A drone's body needs its right side closed between two plates whose inner faces are 55 mm apart and whose straight edge is 180.4 mm long. From the middle of that opening, x along and z up, corner blocks offer M3 threads at x ±82, z ±21, in faces 2 mm behind the plates' edge, with which the outside should be flush; a leg bracket outside and a metal anchor inside are drawn together through the part by four M4 screws at x ±19, z ±17; and an aerial socket with a 6.35 mm thread passes at x 36, z -19. A hard landing pushes up on the leg with 118 N, 131 mm out from the outer face, the drone flies in light rain, and 150 are needed a year.

The opening and the flush face leave 2 mm of thickness. The leg's moment, 118 N x 131 mm = 15.5 N m, goes from bracket to anchor through the M4 screws, so the panel is squeezed between two metal faces and hardly bent. Phenolic laminate is enough for that. At 27 g it weighs about half of the same panel in aluminium.

It is routed from 2 mm sheet in one clamping, since every feature goes straight through. The outline is 180 x 54.6 mm with 1 mm corners, which leaves 0.2 mm at each edge, so it drops in without fitting. Holes of 3.4 mm for the M3 screws and 4.5 mm for the M4 screws take up the spread between blocks, anchor and bracket. The aerial's hole is 6.5 mm, close round its thread, and the socket's nut clamps the sheet there.

The part in CadQuery (millimetres):

```python
"""Right panel, drawn flat from the opening's middle: y here is the brief's z, and the outer face is at z = 2."""

import cadquery as cq

Z_ARM = 476  # the opening's middle over the ground
CLEAR = {2: 2.4, 2.5: 2.9, 3: 3.4, 4: 4.5}
PLATE_T = 2
PANEL_W, PANEL_H, PANEL_R = 180, 54.6, 1
PANEL_SCREW_X, PANEL_SCREW_Z = 82, 21
AERIAL_Z = 457
SIDE_AERIAL_Y = 36
SMA_HOLE = 6.5
BRACKET_SCREW_Y, BRACKET_SCREW_Z = 19, 17


def four(x, y, about=(0, 0)):
    return [(about[0] + i * x, about[1] + j * y) for j in (-1, 1) for i in (-1, 1)]


PANEL_HOLES = four(PANEL_SCREW_X, PANEL_SCREW_Z)
BRACKET_HOLES = four(BRACKET_SCREW_Y, BRACKET_SCREW_Z)


def make_left_panel():
    return (
        cq.Workplane("XY")
        .box(PANEL_W, PANEL_H, PLATE_T, centered=(True, True, False))
        .edges("|Z")
        .fillet(PANEL_R)
        .workplane(offset=PLATE_T, origin=(0, 0, 0))
        .pushPoints(PANEL_HOLES)
        .hole(CLEAR[3])
        .pushPoints(BRACKET_HOLES)
        .hole(CLEAR[4])
    )


result = (
    make_left_panel()
    .pushPoints([(SIDE_AERIAL_Y, AERIAL_Z - Z_ARM)])
    .hole(SMA_HOLE)
)
```
